- A cast machine bed stands on a wider sheet-metal cabinet. This part covers the gap along one long side; the same part, turned round, serves the other.
- Datum: middle of its lower outer edge, on the cabinet's flat top.
- The bed's side is 26 inward of the datum at its foot and leans away by 1.5°. It is a raw casting. Its upper edge is 68 up.
- The cabinet's edge is 24 outward. Its top is 1.5 mm steel sheet; the part's lower edge is welded to it, and then both are painted as one.
- A front cover and a rear cover lap over the outer face, inward to 353 and 351 from the middle. Each is held by an M4 screw 363 from the middle and 26 up.
- Knocks from workpieces, cleaning with a wet cloth.
- 400 a year.

A long strip seen from the side should look straight and survive a knock, so it is an angle: 45 high with a 24 lip folded inward at the top. The lip stiffens the edge and hides the gap. It ends 2 mm short of the bed's foot line, and the draft adds about another millimetre, so the rough casting never touches it.

The sheet is 1.2 mm DC01, laser-cut and folded, with an inner bend radius equal to its thickness. It is 750 long, which puts its ends 12 mm beyond the screws and well under both covers.

An M4 thread would have under two turns in 1.2 mm. Each screw place therefore gets a 5.4 hole for a self-clinching nut. The holes are symmetrical about the middle, so one part fits left and right. Edges are broken by 0.3 because hands wipe along them.

CAD program (OpenSCAD, mm):

```openscad
// Side skirt.

$fn = 96;

SHEET = 1.2;  // thickness of the skirt and of the covers that lap it
EDGE_BREAK = 0.3;  // on cut edges that a hand meets
CLINCH_HOLE = 5.4;  // for an M4 self-clinching nut
SKIRT_H = 45;
SKIRT_LIP = 24;
SKIRT_L = 750;
SKIRT_SCREW = [363, 26];  // from the skirt's middle, and up

BEND_INNER = SHEET;
BEND_OUTER = BEND_INNER + SHEET;
eps = 0.01;

// The flat of one leg, down from the bend's axis, with its three cut sides broken.
module leg(length, edge) {
    hull() {
        translate([BEND_INNER + edge, -length, -SKIRT_L / 2])
            cube([SHEET - 2 * edge, length + eps, SKIRT_L]);
        translate([BEND_INNER, edge - length, edge - SKIRT_L / 2])
            cube([SHEET, length - edge + eps, SKIRT_L - 2 * edge]);
    }
}

// A quarter turn of the sheet about the z axis, with its ends broken.
module bend(edge) {
    rotate_extrude(angle = 90)
        hull() {
            translate([BEND_INNER + edge, -SKIRT_L / 2])
                square([SHEET - 2 * edge, SKIRT_L]);
            translate([BEND_INNER, edge - SKIRT_L / 2])
                square([SHEET, SKIRT_L - 2 * edge]);
        }
}

module side_skirt(edge = EDGE_BREAK) {
    difference() {
        translate([-BEND_OUTER, 0, SKIRT_H - BEND_OUTER])
            rotate([90, 0, 0]) {
                leg(SKIRT_H - BEND_OUTER, edge);
                bend(edge);
                mirror([1, -1, 0])
                    leg(SKIRT_LIP - BEND_OUTER, edge);
            }
        for (side = [-1, 1])
            translate([eps, side * SKIRT_SCREW[0], SKIRT_SCREW[1]])
                rotate([0, -90, 0])
                    cylinder(d = CLINCH_HOLE, h = SHEET + 2 * eps);
    }
}

side_skirt();
```
